A rental drone needs a place on top for its fleet number, and the same piece closes a hole in the deck there.

- The deck is 1.5 mm sheet with an 8 mm hole on the centre line.
- Slots in the deck begin 17 mm from the centre and must stay open.
- The top must offer a flat for an 18 mm round sticker.
- Nothing may stick out below the deck.
- It carries no load, but hands, rain and cleaning fluid reach it.
- Stickers get peeled off and replaced.
- Yearly need: 300.

A round piece with a locating spigot is a simple lathe job, so it is turned from 6061 bar and anodised, which stands up to peeling and cleaning.

The disc is 21 mm across. After a 0.3 mm edge break the flat is 20.4 mm, enough for the sticker, and the rim stays 6.5 mm short of the slots. It is only 0.8 mm thick because it carries nothing. The spigot is 7.9 mm, leaving 0.1 mm in the hole for glue, and 1.5 mm long, so it ends flush with the deck's underside. Its lower edge is chamfered to find the hole.

The model, in build123d:

```python
"""Centre cap."""

from build123d import *

SHEET = 1.5
EDGE_BREAK = 0.3
CAP_D, CAP_T = 21, 0.8
CAP_HOLE_D, CAP_PLAY = 8, 0.1
ON_BASE = (Align.CENTER, Align.CENTER, Align.MIN)

with BuildPart() as cap:
    Cylinder(CAP_D / 2, CAP_T, align=ON_BASE)
    with Locations((0, 0, -SHEET)):
        Cylinder((CAP_HOLE_D - CAP_PLAY) / 2, SHEET, align=ON_BASE)
    ends = cap.edges().filter_by(GeomType.CIRCLE).sort_by(Axis.Z)
    chamfer([ends[0], ends[-1]], EDGE_BREAK)

result = cap.part
```
